- Job: long side wall of a tracked vehicle's sealed hull. It carries a drive motor and ties deck, belly, cross members and side plate together. One stands on each side, mirrored.
- Datum: front end, mid-height, inner face.
- Nose and tail butt at 0 and 468 mm. Deck and belly plate lie 65 mm apart.
- The side plate lies 16 mm outside the inner face: 4 × 10 mm dowels at 12 and 454, 4 mm proud; M5 screws at 12 (±23 high) and 454 (-23).
- Cross members, 10 mm thick, butt inside at 124 and 322; M5 screws from outside at ±23.
- Drive axis at 54.4: a 32 mm housing with O-ring from outside, a 56 mm gearbox face inside, four M4 through-screws on a 45 mm circle at 45°.
- Deck and belly screws: M5, 10 mm from the inner face, at 36, 103, 188, 273, 358 and 428. Foam 6.3 mm wide along the inner edge needs a 1 mm gap.
- Loads: 9.3 N m motor reaction, 75 N payload. Mass matters.
- 300 a year.

The wall is mostly a set of threads and one accurate bore in a long bar. I mill it from 16 mm 6061 flat bar, almost all from the inner face, so bore, pockets and cross-member holes share one setting.

Three pockets leave a 1.5 mm skin, which keeps the hull closed, and take out about 0.46 kg. They stop short of the cross members, which butt on solid pads 18 mm wide. The rails above and below are 14 mm high: the M5 edge holes are drilled 11.9 mm deep and end 2.1 mm short of the pocket. All threads are blind, so no water follows the screws in them.

A rebate 1 mm deep and 6.5 mm wide along both edges holds the foam at its squeeze. The bore has a tapered mouth outside, so the O-ring slides in uncut.

The side plate needs three M5 threads. I add a fourth, which makes the wall symmetrical about mid-height. Turned over, the same piece fits the other side.

The model, in build123d:

```python
"""Hull wall. x runs rearward, with the front end at x = 72; y = 0 is mid-height, z = 0 the inner face. It is symmetric about y = 0, so one piece serves both sides."""

from math import cos, radians, sin
from build123d import *

THREAD_PITCH = {2: 0.4, 2.5: 0.45, 3: 0.5, 4: 0.7, 5: 0.8, 6: 1}
CORE = {2: 1.6, 2.5: 2.05, 3: 2.5, 4: 3.3, 5: 4.2, 6: 5}
CLEAR = {2: 2.4, 2.5: 2.9, 3: 3.4, 4: 4.5, 5: 5.5, 6: 6.6}
UP, DOWN = (Align.CENTER, Align.CENTER, Align.MIN), (Align.CENTER, Align.CENTER, Align.MAX)
SIDES = {-1: "right", 1: "left"}
DRIVE = (126.4, 157)                 # drive axis: its x, and its height above the floor
HOUSING_D = 32
O_LEAD_IN = (0.7, 1.2)
GEARBOX_BOLTS = 45
PLATE_X = 183
HULL_MID, HULL_H = DRIVE[1], 65
WALL_Y, WALL_T, WALL_RAIL, WALL_FLOOR = (72, 540), 16, 14, 1.5
WALL_THREAD = 9.5                                                    # all blind
DOWEL, DOWEL_DEPTH = (4, 10), 6                                      # ISO 2338: two place each side plate on its wall
WALL_X = PLATE_X - WALL_T
WALL_POCKETS = ((160, 187), (205, 385), (403, 516))
CROSS_Y = (196, 394)
SCREW_ROWS = (HULL_MID - 23, HULL_MID + 23)
WALL_SCREWS_Y = (84, 526)
GASKET_GAP = 1
GASKET_W = 6.5
EDGE_X, EDGE_Y = 177, (108, 175, 260, 345, 430, 500)


def swung(point, angle, about=(0, 0)):
    """A point measured from a centre, turned about that centre."""
    c, s = cos(radians(angle)), sin(radians(angle))
    return about[0] + point[0] * c - point[1] * s, about[1] + point[0] * s + point[1] * c


def circle_of(diameter, count, start=0, about=(0, 0)):
    return [swung((diameter / 2, 0), start + 360 * k / count, about) for k in range(count)]


def drilled(diameter, depth):
    """A hole down from each current location."""
    Cylinder(diameter / 2, depth, align=DOWN, mode=Mode.SUBTRACT)


def tapped(size, depth):
    """A blind thread, drilled three pitches deeper."""
    drilled(size, depth)
    drilled(CORE[size], depth + 3 * THREAD_PITCH[size])


def facing(origin, way):
    """A location on a face that looks along way."""
    return Location(Plane(origin, z_dir=way))


def on_top(points, z):
    return [Pos(x, y, z) for x, y in points]


WALL_THREADS = [facing((y, s * HULL_H / 2, EDGE_X - WALL_X), (0, s, 0)) for s in (-1, 1) for y in EDGE_Y]
WALL_FACE_THREADS = [(y, z - HULL_MID) for y in WALL_SCREWS_Y for z in SCREW_ROWS]

rows = [z - HULL_MID for z in SCREW_ROWS]
with BuildPart() as wall:
    with Locations((sum(WALL_Y) / 2, 0)):
        Box(WALL_Y[1] - WALL_Y[0], HULL_H, WALL_T, align=UP)
        with Locations(*((0, s * HULL_H / 2) for s in SIDES)):
            Box(WALL_Y[1] - WALL_Y[0], 2 * GASKET_GAP, GASKET_W, align=UP, mode=Mode.SUBTRACT)
    with BuildSketch():
        for a, b in WALL_POCKETS:
            with Locations(((a + b) / 2, 0)):
                RectangleRounded(b - a, HULL_H - 2 * WALL_RAIL, 6)
    extrude(amount=WALL_T - WALL_FLOOR, mode=Mode.SUBTRACT)
    for places, d in (([(DRIVE[0], 0)], HOUSING_D), (circle_of(GEARBOX_BOLTS, 4, 45, (DRIVE[0], 0)), CLEAR[4]),
                      ([(y, v) for y in CROSS_Y for v in rows], CLEAR[5])):
        with Locations(*on_top(places, WALL_T)):
            drilled(d, WALL_T)
    with Locations((DRIVE[0], 0, WALL_T)):
        Cone(HOUSING_D / 2, HOUSING_D / 2 + O_LEAD_IN[0], O_LEAD_IN[1], align=DOWN, mode=Mode.SUBTRACT)
    with Locations(*((y, 0, WALL_T) for y in WALL_SCREWS_Y)):
        drilled(DOWEL[0], DOWEL_DEPTH)
        drilled(DOWEL[0] - 0.2, DOWEL_DEPTH + 1)
    with Locations(*WALL_THREADS, *on_top(WALL_FACE_THREADS, WALL_T)):
        tapped(5, WALL_THREAD)

result = wall.part
```
